Dirty water enters a pool robot through its floor. When the pump stops, a valve must keep the dirt from falling out again.
- Each valve covers a row of three slots in a flat, level seat. Together they are 199 mm long and 26 mm wide, with 4 mm bars between.
- Beside them, 25 mm from the slots' centre line, stand four 4 mm pegs at 60 mm pitch, centred on the row. Their ends are melted to 7 mm heads over the valve.
- About 7 m³/h comes up through each row. The pump gives little suction, so the valve has to open easily, by some 35°.
- It closes by itself under water, with grit about.
- Chlorinated water, 18 to 32 °C.
- Quantity: 40,000 a year.

A hinged plate would have a pin for grit to jam. A plain rubber sheet bends instead, and closes by its own weight and stiffness. EPDM resists chlorine and is heavier than water.

The flap is 1.5 mm thick, 210 mm long and 49 mm wide. It overlaps the slots by 5 mm on the free side and by about 5 mm at each end. The bars between the slots keep it from sagging in.

Four 3.6 mm holes stretch over the 4 mm pegs, so the flap stays put until the heads are formed. It bends just beside the pegs, which leaves some 36 mm free to lift. Whether the flow raises it by the full 35° is to be tested.

The shape is flat with rounded corners, so it is die cut from sheet in one stroke.

The model, in build123d:

```python
"""Inlet flap. The origin lies on the seat, in the middle of the row of pegs, with the slots toward +X. INLET_X and FLAP_PEG_X count from the robot's middle."""

from build123d import *

PEG_D = 4
FLAP_T = 1.5
INLET_X = 83
INLET_W = 26
INLET_L = 200
FLAP_PEG_X = 58
FLAP_PEG_PITCH = 60
FLAP_PEGS = [(k - 1.5) * FLAP_PEG_PITCH for k in range(4)]
FLAP_FROM, FLAP_TO = FLAP_PEG_X - 6, INLET_X + INLET_W / 2 + 5

with BuildPart() as flap:
    with BuildSketch():
        with Locations(((FLAP_FROM + FLAP_TO) / 2 - FLAP_PEG_X, 0)):
            RectangleRounded(FLAP_TO - FLAP_FROM, INLET_L + 10, 5)
        with Locations(*[(0, y) for y in FLAP_PEGS]):
            Circle(PEG_D / 2 - 0.2, mode=Mode.SUBTRACT)
    extrude(amount=FLAP_T)

result = flap.part
```
